A planet gear in a robot joint's output stage turns on this pin, which also locates the robot's link. Distances run forward from the front face of the rear steel plate.

- Rear plate: 2 thick, hole 2.98 H7, with a mouth opened to 3.4.
- Needle cage 4 × 7 × 7 between 0 and 7.5; its needles roll directly on the pin.
- Aluminium carrier from 7.5 to 16.6, hole 3.99 JS6. It must grip the pin without swelling, as a bearing sits 1 mm outside the hole.
- Flange from 16.6 to 18.3, hole 4.03.
- The link has a hole for a 4 mm dowel and needs 3 mm of it beyond the flange.
- Load: 694 N across the pin at 3.75, in either direction.
- Greased inside, dry room air at the link.
- 4,500 a year.

Needles, carrier and link all ask for 4 mm, so one ground diameter of 4 h5 runs the whole 21.3 mm from plate to link. That makes race, seat and dowel one surface that can be ground in one pass. The steel is 100Cr6, sawn, turned, hardened and ground, since needles need a hard race.

At the rear, a stub of 3 js6 presses into the plate. The step gives a shoulder that sets the pin's depth. The stub is 1.9 long, so it stays inside the 2 mm plate, and its 0.2 root fillet sits in the hole's opened mouth.

Taken as simply held at both ends, the pin bends by 694 × 7.5 / 4 = 1,300 N mm, or 207 MPa in a 4 mm section. The stub carries half the load in shear, 347 / 7.1 = 49 MPa. Both are low for hardened bearing steel. A 0.3 chamfer leads the front end through the carrier and into the link.

The model, in build123d:

```python
"""Second planet pin."""

from collections import namedtuple
from build123d import *

Bearing = namedtuple("Bearing", "bore d width inner_land outer_land flange_d flange_t", defaults=(0, 0))
LEAD_IN = 0.3
END_PLAY = 0.1
FLANGE_T = 1.7
PIN_D, PIN_PROUD = 4, 3
SECOND_FACE = 7
STUB_D, STUB_L, STUB_FILLET = 3, 1.9, 0.2  # the pin's rear end, in the steel plate
SHIM_T = 0.2
POST_H = SECOND_FACE + 2 * SHIM_T + END_PLAY
RETAINER_T = 0.8
OUTPUT_BEARING = Bearing(30, 37, 4, 32.2, 34.8)  # 6706
INNER_SHIM_T, PRELOAD, NIP = 0.3, 0.06, 0.03
CARRIER_SHOULDER = RETAINER_T + PRELOAD / 2
CARRIER_L = CARRIER_SHOULDER + 2 * OUTPUT_BEARING.width + INNER_SHIM_T - NIP


def half_section(*corners):
    """Corners (diameter, z) or (diameter, z, chamfer) of a turned piece, as points (radius, z)."""
    spots, points = [Vector(c[0] / 2, c[1]) for c in corners], []
    for k, (corner, spot) in enumerate(zip(corners, spots)):
        neighbours = (spots[k - 1], spots[(k + 1) % len(spots)])
        points += [spot + (n - spot).normalized() * corner[2] for n in neighbours] if len(corner) > 2 else [spot]
    return [(round(p.X, 4), round(p.Y, 4)) for p in points]


class Turned(BasePartObject):
    """A half section, revolved about z."""

    def __init__(self, section, mode=Mode.ADD):
        face = Face(Wire.make_polygon([(r, 0, z) for r, z in section]))
        super().__init__(Solid.revolve(face, 360, Axis.Z), mode=mode)


SECOND_PIN_L = POST_H + CARRIER_L + FLANGE_T + PIN_PROUD


def pin_section(d, length):
    """z = 0 is the shoulder, with the stub below it."""
    return half_section((0, -STUB_L), (STUB_D, -STUB_L, LEAD_IN), (STUB_D, 0), (d, 0), (d, length, LEAD_IN), (0, length))


d = PIN_D
length = SECOND_PIN_L

with BuildPart() as pin:
    Turned(pin_section(d, length))
    shoulder = pin.edges().filter_by(GeomType.CIRCLE).filter_by_position(Axis.Z, -0.01, 0.01)
    fillet(shoulder.sort_by(SortBy.RADIUS)[0], STUB_FILLET)

result = pin.part
```
